Between a motor shaft and its ring magnet sits a hub, which must also carry the magnet's flux. Datum: the hub's front face, where it rests on the shaft's collar; distances run backwards in mm.

- Shaft: collar of 10.5 diameter in front of 0, seat of 9.53 diameter from 0 to 12, then 9.3.
- Magnet: brittle sintered ring, bore 21, outside 26, length 17, its front face at 1. It must run true and must not be split as the parts warm from room temperature to 120 °C.
- Peak torque 0.30 N m, speed up to 9,000 rpm.
- Behind the hub, a sensor board begins at 21.6.
- The finished motor falls under RoHS.
- 10,000 a year.

Flux needs steel, and a round part with a true bore and outside is turned from bar. Free-cutting 11SMnPb30 keeps that quick. Its lead relies on a RoHS exemption, so an unleaded grade is the fallback.

The bore is 9.5 mm, 0.03 under the shaft's seat, for a press fit. Its front chamfer of 0.2 mm opens it to 9.9 mm, so the hub meets the 10.5 mm collar on a ring 0.3 mm wide. A chamfer of 0.4 mm, as at the hub's rear edge, would leave a ring only 0.1 mm wide, which the press can crush. The small chamfer is enough, since the shaft's 9.3 mm part leads the bore on. A recess of 16 mm diameter and 6 mm depth at the rear ends the bore where the shaft's seat ends, and lightens the rotor.

A rim 23 mm across and 1 mm thick stops the magnet. Steel grows more than the magnet, so the ring must not sit tight on it. Two lands of 20.9 mm, 0.05 mm a side under the ring's bore, centre it dry. Between them the hub drops to 20.5 mm over 12 mm of length, room for 0.25 mm of elastic adhesive that gives as the hub grows. It goes on as three separate beads 3 mm wide, cured at 70 °C: the adhesive gives only where it can bulge sideways, and a filled gap could split the ring. Ramps 1 mm long join lands and relief.

CAD program (CadQuery, mm):

```python
"""Rotor hub. The magnet's back iron; z = 0 lies on the shaft's collar, and the hub runs backwards from there, toward -z."""

import cadquery as cq

LEAD_IN = 0.4  # chamfer at the hub's rear outer edge
HUB_BORE, HUB_BORE_EDGE = 9.5, 0.2  # the front chamfer is small, to leave a ring 0.3 wide on the shaft's collar
MAGNET_L = 17
HUB_D, HUB_RIM_D, HUB_RIM_T = 20.9, 23, 1
HUB_RECESS_D, HUB_RECESS_L = 16, 6
HUB_LAND, HUB_RAMP, HUB_GLUE_D = 1.5, 1, 20.5  # two dry lands centre the magnet; the glue lies between them
HUB_L = HUB_RIM_T + MAGNET_L

GLUE_RELIEF = [(HUB_D / 2, -HUB_RIM_T - HUB_LAND), (HUB_GLUE_D / 2, -HUB_RIM_T - HUB_LAND - HUB_RAMP),
               (HUB_GLUE_D / 2, HUB_LAND + HUB_RAMP - HUB_L), (HUB_D / 2, HUB_LAND - HUB_L)]

bore, step, c = HUB_BORE / 2, HUB_RECESS_L - HUB_L, LEAD_IN
hub = (
    cq.Workplane("XZ")
    .polyline([(bore + HUB_BORE_EDGE, 0), (HUB_RIM_D / 2, 0), (HUB_RIM_D / 2, -HUB_RIM_T), (HUB_D / 2, -HUB_RIM_T), *GLUE_RELIEF,
               (HUB_D / 2, c - HUB_L), (HUB_D / 2 - c, -HUB_L), (HUB_RECESS_D / 2, -HUB_L), (HUB_RECESS_D / 2, step),
               (bore, step), (bore, -HUB_BORE_EDGE)])
    .close()
    .revolve(360, (0, 0, 0), (0, 1, 0))
)

result = hub
```
